A ball screw that drives a heavy drawer is held endways by two angular contact bearings in an aluminium block. This part keeps their outer rings in the block.

All sizes are from the screw's axis, on the block's rear face:

- The outer rings are 28 mm across and stand 0.02 to 0.05 mm proud of the face. They must be clamped.
- A lock nut, 20.8 mm across its corners, turns with the screw at the same level and must not rub.
- The block has four M5 threads at x = ±20, y = ±12 mm.
- The face is 70 mm wide and reaches 25 mm up. A buffer's hole begins 30 mm below the axis.
- A coupling begins 12 mm behind the face.
- Thrust is up to 1,100 N, either way.

The drive sits inside a closed cabinet that stands outdoors and is sometimes damp. 100 are needed a year.

A flat plate is enough to clamp two rings that stand slightly proud, so I laser-cut it from 3 mm S235 and have it zinc plated against damp.

The centre hole settles the design. At 24 mm it overlaps the outer ring by 2 mm all round, and still clears the lock nut's corners by 1.6 mm.

Four 5.5 mm holes match the block's threads. The outline is 54 × 38 mm with 5 mm corners, which leaves 7 mm from each hole's centre to the edges and stays above the buffer's hole.

Under the full 1,100 N each screw takes 275 N, about 10 mm outside the ring. Over some 20 mm of plate that is 275 × 10.3 / 30 ≈ 95 MPa from the thrust alone, well under the steel's 235 MPa. Plate and M5 cap heads together stand 8 mm high, clear of the coupling.

The part in CadQuery (millimetres):

```python
"""Bearing cap. Holds the thrust bearings' outer rings against their shoulder."""

import cadquery as cq

CAP_T = 3
BEARING_CAP = (54, 38)
CLEAR = {3: 3.4, 4: 4.5, 5: 5.5, 6: 6.6, 8: 9, 10: 11, 12: 14}
BOTH = (1, -1)

BEARING_CAP_HOLES = [(a * (BEARING_CAP[0] / 2 - 7), b * (BEARING_CAP[1] / 2 - 7)) for a in BOTH for b in BOTH]

result = (
    cq.Workplane("XY")
    .rect(*BEARING_CAP)
    .extrude(CAP_T)
    .edges("|Z")
    .fillet(5)
    .faces(">Z")
    .workplane(origin=(0, 0, CAP_T))
    .hole(24)
    .pushPoints(BEARING_CAP_HOLES)
    .hole(CLEAR[5])
)
```
